Each guard arm of a ride-on truck turns in two bearing plates that hang from the truck's top plate. Four are used per truck, 800 a year, and one shape should serve all. Datum: the arm's pivot axis; x points to the rider.

- Top plate: steel, underside 30 mm above the axis, ending at x −40.
- Bearing: a bush 34 mm outside and 20 long.
- A 10 mm latch pin sits 27 mm below the axis and stands 6 mm out of the plate. The rider's weight on the arm loads it with 6.6 kN fore and aft; the whole arm pulls on the mounting with 206 N m.
- A cover's support screws in with M5 at x −22, height −40.
- A stop block 36 mm high is welded between the plates, from x −63.5 to −38.5, centred on the axis.
- The cover's inside lies 52 mm from the axis in front.

The bush is 20 mm long, so the plate is 20 mm thick and carries it over its full length. It is laser-cut from S235, which welds readily to the top plate; the bores are finished after welding so that the pairs line up.

The outline wraps what it must hold: 28 mm round the pivot, 13 round the latch pin and 10 round the M5 thread. It then runs back to a foot 62 mm long under the top plate. The 206 N m give 206,000/(20 × 62²/6) = 16 MPa there, even if one plate takes it all. The lower edge passes beneath the stop block, so the block's ends land fully on steel.

The latch pin is pressed into a 9.98 mm hole. Its 6.6 kN on 10 × 20 mm makes 33 MPa on average, and about 160 MPa at the hole's edge, because the load acts 3 mm outside the plate. Only 5 mm of steel remain between this hole and the bush seat, but the load runs across that bridge, not through it.

CAD program (CadQuery, mm):

```python
"""Arm lug, in the truck's coordinates: the pivot axis is at ARM_AT, x points to the rider, y up."""

import math
import cadquery as cq

TOP_Z = 898
GUIDE_SEAT = 34
ARM_AT = (385, 868)
ARM_LUG_T = 20
LATCH_D = 10
LATCH_R = 27
CAP_SCREW = (363, 828)


def belt(*circles):
    """The outline of a belt, laid anticlockwise round circles (x, y, radius); the first is a point."""
    ways = [math.atan2(b[1] - a[1], b[0] - a[0]) - math.acos((a[2] - b[2]) / math.dist(a[:2], b[:2])) for a, b in zip(circles, circles[1:] + circles[:1])]
    outline = cq.Workplane("XY").moveTo(*circles[0][:2])
    for k, (x, y, r) in enumerate(circles[1:], 1):
        turn = (ways[k] - ways[k - 1]) % math.tau
        start, middle, end = ((x + r * math.cos(a), y + r * math.sin(a)) for a in (ways[k - 1], ways[k - 1] + turn / 2, ways[k]))
        outline = outline.lineTo(*start)
        if r:
            outline = outline.threePointArc(middle, end)
    return outline.close()


LATCH_AT = (ARM_AT[0], ARM_AT[1] - LATCH_R)

plate = (
    belt((283, TOP_Z, 0), (283, TOP_Z - 36, 0), (*CAP_SCREW, 10), (*LATCH_AT, 13), (*ARM_AT, 28), (345, TOP_Z, 0))
    .extrude(ARM_LUG_T)
    .pushPoints([ARM_AT]).circle(GUIDE_SEAT / 2).cutBlind(ARM_LUG_T)
    .pushPoints([LATCH_AT]).circle((LATCH_D - 0.02) / 2).cutBlind(ARM_LUG_T)
    .pushPoints([CAP_SCREW]).circle(5 / 2).cutBlind(ARM_LUG_T)
)

result = plate
```
